- One of four feet under a 5 kg bench shaker; it must keep the machine from creeping on a smooth bench.
- Datum: the foot's axis at bench level. The underside of the steel base plate lies 14 mm up. The plate is 3 mm thick, with an M4 thread on the axis; nothing may stand above its top.
- A screw head, Ø8 and 3.1 mm high, sits under the plate 12.5 mm from the axis. Light contact with it is allowed.
- Load: 12 N down, and about 2.5 N sideways that turns round 25 times a second.
- One person must still be able to lift the machine off the bench.
- Water and 70% ethanol reach it.
- 6,000 a year.

The sideways force is small but never stops, so I want suction as well as friction, and no soft wobble. The foot is a blind cup of NBR, 36 mm across, with a solid pad of 22 mm in its middle. The pad starts 0.5 mm above the rim: the weight should flatten the cup until the pad lands, and the machine then stands on solid rubber. That is to be tried on a bench.

An M4 x 12 hexagon screw is moulded in as the stud. Its head lies 1.7 mm above the pad's face, and 3 mm of thread stand out at the top, flush with the plate's upper side. The hexagon keeps the rubber from turning on it.

The neck is 18 mm thick, so it presses about 0.5 mm against the nearby screw head. The shape has no undercut, so a mould that parts at the rim releases it.

The model, in build123d:

```python
"""Foot. A blind suction cup, moulded solid round its stud."""

from build123d import *

FOOT_D, FOOT_H = 36, 14
FOOT_NECK, FOOT_PAD, FOOT_LIFT, FOOT_STUD = 18, 22, 0.5, 12  # the machine's weight flattens the cup until the pad lands
BASE_T = 3.04
DECK = FOOT_H + BASE_T
STUD_IN_FOOT = Pos(0, 0, DECK - FOOT_STUD) * Rot(180, 0, 0)  # its tip is flush with the top of the base
DOWN = (Align.CENTER, Align.CENTER, Align.MAX)


def make_foot_stud():
    with BuildPart() as screw:
        with BuildSketch():
            RegularPolygon(3.5, 6, major_radius=False)
        extrude(amount=2.8)
        Cylinder(2, FOOT_STUD, align=DOWN)
    return screw.part


rim, neck, pad, stud = FOOT_D / 2, FOOT_NECK / 2, FOOT_PAD / 2, STUD_IN_FOOT * make_foot_stud()
with BuildPart() as foot:
    with BuildSketch(Plane.XZ):
        with BuildLine():
            Polyline((pad + 1, 3), (pad, FOOT_LIFT), (0, FOOT_LIFT), (0, FOOT_H), (neck, FOOT_H), (neck, 7.5))
            RadiusArc((neck, 7.5), (rim, 1), rim)
            Polyline((rim, 1), (rim, 0), (rim - 1.5, 0))
            RadiusArc((rim - 1.5, 0), (pad + 1, 3), -rim)
        make_face()
    revolve()
    add(stud, mode=Mode.SUBTRACT)

result = foot.part
```
